Under a basin, a vertical pull rod has to move the drain's lever. Your part links them.

Take the pull rod's axis and its lower end as datum. The rod is 4 mm thick and smooth, and plenty of it is free above that end. The lever is a 5 mm round rod that runs front to back below it. At the bottom of the stroke it crosses 29 mm under the rod's end. It tilts 10.5 degrees either way and slides a little in your part as it swings; a bought spring clip keeps it in place.

Basins differ, so the fitter must be able to shift the lever's height by at least 20 mm up or down, and fix the rod at any height with a screwdriver. Someone may pull with 50 N. It is damp there, but nobody sees it. We need 20,000 a year.

A flat strip does this most cheaply, so the strap is stamped from C260 brass, 12 x 2 mm, which bends without cracking and stands the damp. Bends have a 2 mm inside radius, one thickness.

The head is folded into a box with a 4.2 mm hole in its upper and lower arms, which keep the rod straight. An M4 screw in the back wall clamps the rod at any height. Two millimetres is too little thread, so a collar is drawn out of the wall to give 3.8 mm.

The long leg runs 5.5 mm in front of the rod's axis and clears it. It has five holes at 12 mm pitch, so from the middle one the lever can move 24 mm up or down. Each hole is 5.6 mm: the tilted lever needs 5 / cos 10.5° + 2 tan 10.5° = 5.46.

The long leg hangs 11 mm from the back wall that grips the rod, so a 50 N pull bends the lower arm with 50 x 11 / 8 = 69 MPa.

CAD program (CadQuery, mm):

```python
"""Strap. The origin is on the pull rod's axis, at the middle of the upper arm's thickness; Z is up and -Y is the front.
With the lever in the middle hole, the rod's lower end is at z = -61."""

import cadquery as cq

M4 = (4, 0.7)
ROD_HOLE = 4.2
STRAP_W = 12
STRAP_T = 2
STRAP_R = 2
STRAP_JOG = 5.5
STRAP_HEAD = 18
STRAP_L = 122
STRAP_HOLE, STRAP_PITCH, STRAP_MARGIN, STRAP_COLLAR = 5.6, 12, 8, 1.8
STRAP_HOLES = [STRAP_MARGIN - STRAP_L + k * STRAP_PITCH for k in range(5)]

HALF_T = STRAP_T / 2
NEAR, FAR = STRAP_JOG - HALF_T, STRAP_JOG + HALF_T
HEAD_TOP, HEAD_BOTTOM = -STRAP_HEAD + HALF_T, -STRAP_HEAD - HALF_T


def corners(*points):
    """Selector for the bend edges that cross the strap at the given (y, z)."""
    first, second, third = [cq.selectors.NearestToPointSelector((0, y, z)) for y, z in points]
    return first + second + third


strap = (
    cq.Workplane("YZ")
    .polyline([
        (-FAR, -STRAP_L),
        (-FAR, HEAD_TOP),
        (NEAR, HEAD_TOP),
        (NEAR, -HALF_T),
        (-STRAP_JOG, -HALF_T),
        (-STRAP_JOG, HALF_T),
        (FAR, HALF_T),
        (FAR, HEAD_BOTTOM),
        (-NEAR, HEAD_BOTTOM),
        (-NEAR, -STRAP_L),
    ])
    .close()
    .extrude(STRAP_W / 2, both=True)
    .edges(corners((-FAR, HEAD_TOP), (FAR, HEAD_BOTTOM), (FAR, HALF_T)))
    .fillet(STRAP_R + STRAP_T)
    .edges(corners((-NEAR, HEAD_BOTTOM), (NEAR, HEAD_TOP), (NEAR, -HALF_T)))
    .fillet(STRAP_R)
)

rod_hole = (
    cq.Workplane("XY", origin=(0, 0, -STRAP_HEAD - STRAP_T))
    .circle(ROD_HOLE / 2)
    .extrude(STRAP_HEAD + 2 * STRAP_T)
)
collar = (
    cq.Workplane("ZX", origin=(0, STRAP_JOG, -STRAP_HEAD / 2))
    .circle((M4[0] + STRAP_T) / 2)
    .extrude(STRAP_T / 2 + STRAP_COLLAR)
)
screw_hole = (
    cq.Workplane("ZX", origin=(0, 0, -STRAP_HEAD / 2))
    .circle(M4[0] / 2)
    .extrude(STRAP_W)
)
strap_holes = (
    cq.Workplane("XZ")
    .pushPoints([(0, z) for z in STRAP_HOLES])
    .circle(STRAP_HOLE / 2)
    .extrude(STRAP_W)
)

result = strap.cut(rod_hole).union(collar).cut(screw_hole).cut(strap_holes)
```
